This is the backbone of a carousel stand: it joins the ballast to the carrying knob, and the head turns on it. All heights are from its foot.

- Foot: stands on a steel disc. An M6 screw comes up through the disc, 9.2 mm into the spindle, tightened to 6 N m.
- Column: a plastic sleeve with a 14.3 mm hole at its top, height 225.5, is steadied by the spindle.
- Washer: PTFE, 8.4 × 16 × 1.6 mm, seated at 228.
- Head: its bore runs from 229.6 to 260.1 and tapers from 8.33 to 7.8 mm. It must turn freely with little tilt.
- Knob: lower face at 260.6, then a bore of 7.9 to 7.8 mm up to a brass M6 insert at 266.6, threaded 10.5 mm deep. The insert must stop on metal.

Loads: 75 N upward, 2 N m from the knob, 3.6 N m of bending at the washer. Bleach gets on it. Make 5,000 a year.

Bleach and a bearing surface call for 316 stainless. The sleeve's hole suits 14 mm bright bar, which stays as drawn, so only the ends are turned.

The foot is tapped M6, 12 mm deep, for 9.2 mm of screw. At 228 the bar steps down and leaves a flat shoulder for the washer. The journal above it tapers from 8.17 to 7.6 mm, following the head's bore with about 0.2 mm of play; a straight one would leave 0.7 mm at the lower end. Shoulder and journal are cut in one chucking, so they run true. Bending of 3.6 N m at the journal's root gives 3,600 / 53.5 = 67 MPa.

The journal carries on at 7.6 mm into the knob and ends square at 266.6, where the insert stops. A 10 mm M6 stud follows. Its relief groove, 4.7 mm, is the thinnest section: 2 N m pulls it with about 1.7 kN, or 96 MPa; with the twist it is about 130 MPa, still under yield.

CAD program (OpenSCAD, mm):

```openscad
// Spindle.

$fn = 96;
eps = 0.01;

CORE_DRAFT = 0.5;
COLUMN_H = 254;
GROWTH = 2.5;
HUB_H = 30.5;
BORE_D = 7.8;
END_PLAY = 0.5;  // between hub and knob, so that a tight knob leaves the head free
INSERT_Z = 6;  // the insert lies where the stem is wide enough for it
SPINDLE_D = 14;
CHAMFER = 0.5;
EDGE_BREAK = 0.2;
RUN_PLAY = 0.2;
STUD_D = 6;
STUD_L = 10;
RELIEF_D = 4.7;
RELIEF_W = 1.6;
TAP_DEPTH = 12;
DRILL_DEPTH = 15;
DRILL_POINT = 140;
PLATE_T = 8;
COVER_T = 2;
ARCH_H = 10.5;
THRUST_WASHER = [8.4, 16, 1.6];  // bore, outside, thickness
BOLT_D = 6;
BOLT_PITCH = 1;
BALLAST_Z = ARCH_H + COVER_T;
DISC_Z = BALLAST_Z + PLATE_T;
SPINDLE_Z = DISC_Z + PLATE_T;
SPINDLE_L = COLUMN_H + GROWTH - SPINDLE_Z;  // to the face under the thrust washer
JOURNAL_L = THRUST_WASHER[2] + HUB_H + END_PLAY;
JOURNAL_D = BORE_D - RUN_PLAY;
JOURNAL_ROOT_D = JOURNAL_D + 2 * JOURNAL_L * tan(CORE_DRAFT);  // it follows the hub's draft
SHOULDER = SPINDLE_L + JOURNAL_L + INSERT_Z;

tap_drill = BOLT_D - BOLT_PITCH;
tip = SHOULDER + STUD_L;

module turned_body() {
    rotate_extrude()
        polygon([
            [0, 0],
            [SPINDLE_D / 2 - EDGE_BREAK, 0],
            [SPINDLE_D / 2, EDGE_BREAK],
            [SPINDLE_D / 2, SPINDLE_L - EDGE_BREAK],
            [SPINDLE_D / 2 - EDGE_BREAK, SPINDLE_L],
            // journal
            [JOURNAL_ROOT_D / 2, SPINDLE_L],
            [JOURNAL_D / 2, SPINDLE_L + JOURNAL_L],
            [JOURNAL_D / 2, SHOULDER - EDGE_BREAK],
            [JOURNAL_D / 2 - EDGE_BREAK, SHOULDER],
            // relief and stud
            [RELIEF_D / 2, SHOULDER],
            [RELIEF_D / 2, SHOULDER + RELIEF_W],
            [STUD_D / 2, SHOULDER + RELIEF_W],
            [STUD_D / 2, tip - CHAMFER],
            [STUD_D / 2 - CHAMFER, tip],
            [0, tip]
        ]);
}

// tapped M6
module tapped_hole() {
    rotate_extrude()
        polygon([
            [0, -eps],
            [BOLT_D / 2, -eps],
            [BOLT_D / 2, TAP_DEPTH],
            [tap_drill / 2, TAP_DEPTH],
            [tap_drill / 2, DRILL_DEPTH],
            [0, DRILL_DEPTH + tap_drill / 2 / tan(DRILL_POINT / 2)]
        ]);
}

difference() {
    turned_body();
    tapped_hole();
}
```
